- Holds a small servo motor beside a hollow, spinning shaft inside a robot's elbow; a toothed belt joins the two.
- Datum: the hollow shaft's axis. The motor's axis lies 25 mm above it and must move 1 mm either way to tighten the belt.
- Motor: 38 mm square flange, Ø30 pilot 2.5 mm high, four M3 screws on Ø45 coming from the motor's side.
- Housing: two M3 threads, 31 mm above the datum and 26 mm to either side. Their pads face the motor and lie 3 mm in front of its face.
- Leads run into the hollow shaft from the motor's side and must not touch the Ø31 pulley spinning on it. A guide bush with a 16.1 mm spigot will be pressed in on the datum axis.
- Belt's working pull peaks at 40 N; allow twice that on the motor's shaft.
- 500 a year.

Everything this piece holds lies in one plane, so a flat plate does it, laser cut from 3 mm S235 and zinc-plated. Three millimetres fill the gap between motor and pads, take in the 2.5 mm pilot, and give the M3 motor screws one diameter of thread.

The body is the motor's 38 mm square with a 30.2 mm pilot hole. Two ears reach the housing's threads. Their slots run along the line between the axes and give 1 mm each way. Two M3 screws tightened to 1.5 kN each hold 0.15 × 3000 = 450 N by friction, against 80 N from the belt.

Below the motor the plate runs on as an apron with a round end, 31 mm wide like the pulley, so it screens the leads from it. The 16 mm hole for the guide bush sits on the datum axis. About 2 mm of metal remains between it and the pilot hole.

CAD program (CadQuery, mm):

```python
"""J4 motor plate. The origin lies on the motor's axis, in the plane of its face, 25 mm above the hollow shaft's axis; x points up, and z from the motor to the housing's pads."""

import math
import cadquery as cq

CLEAR = {2: 2.4, 2.5: 2.9, 3: 3.4, 4: 4.5, 5: 5.5, 6: 6.6, 8: 9}  # ISO 273 medium
# 38 mm servo flange
MOTOR_FRAME = 38
MOTOR_PILOT = 30
MOTOR_PCD = 45
MOTOR_SCREW = 3
# HTD 3M, 126 long
BELT_PITCH = 3
BELT_TEETH = 42
BELT_WHEEL = 30
BELT_PINION = 20
BELT_TRAVEL = 2  # slots of the motor plates
J4_PULLEY_RIM = 31
MOUTH_D = 16
SMALL_PLATE = 3
SMALL_POST = 26
J4_POST_AT = 6


def belt_centres(pitch, teeth, wheel, pinion):
    """Distance between the pulleys' axes at which the belt is tight."""
    step, centres = (wheel - pinion) * pitch / (2 * math.pi), teeth * pitch / 2
    for _ in range(20):
        lean = math.asin(step / centres)
        centres = ((teeth - (wheel + pinion) / 2) * pitch / 2 - step * lean) / math.cos(lean)
    return centres


MOUTH_X = -belt_centres(BELT_PITCH, BELT_TEETH, BELT_WHEEL, BELT_PINION)

ears = (
    cq.Workplane("XY")
    .center(J4_POST_AT, 0)
    .rect(11, 2 * SMALL_POST + 9)
    .extrude(SMALL_PLATE)
    .edges("|Z")
    .fillet(4)
)

# stands between the harness and the spinning pulley
apron = (
    cq.Workplane("XY")
    .center(MOUTH_X + 10, 0)
    .slot2D(20 + J4_PULLEY_RIM, J4_PULLEY_RIM)
    .extrude(SMALL_PLATE)
)

plate = (
    cq.Workplane("XY")
    .rect(MOTOR_FRAME, MOTOR_FRAME)
    .extrude(SMALL_PLATE)
    .edges("|Z")
    .fillet(4)
    .union(ears)
    .union(apron)
)

slots = (
    cq.Workplane("XY")
    .pushPoints([(J4_POST_AT, -SMALL_POST), (J4_POST_AT, SMALL_POST)])
    .slot2D(BELT_TRAVEL + CLEAR[3], CLEAR[3])
    .extrude(SMALL_PLATE)
)
mouth = cq.Workplane("XY").center(MOUTH_X, 0).circle(MOUTH_D / 2).extrude(SMALL_PLATE)
pilot = cq.Workplane("XY").circle(MOTOR_PILOT / 2 + 0.1).extrude(SMALL_PLATE)
motor_screws = (
    cq.Workplane("XY")
    .polarArray(MOTOR_PCD / 2, 45, 360, 4)
    .circle(MOTOR_SCREW / 2)
    .extrude(SMALL_PLATE)
)

result = plate.cut(slots).cut(mouth).cut(pilot).cut(motor_screws)
```
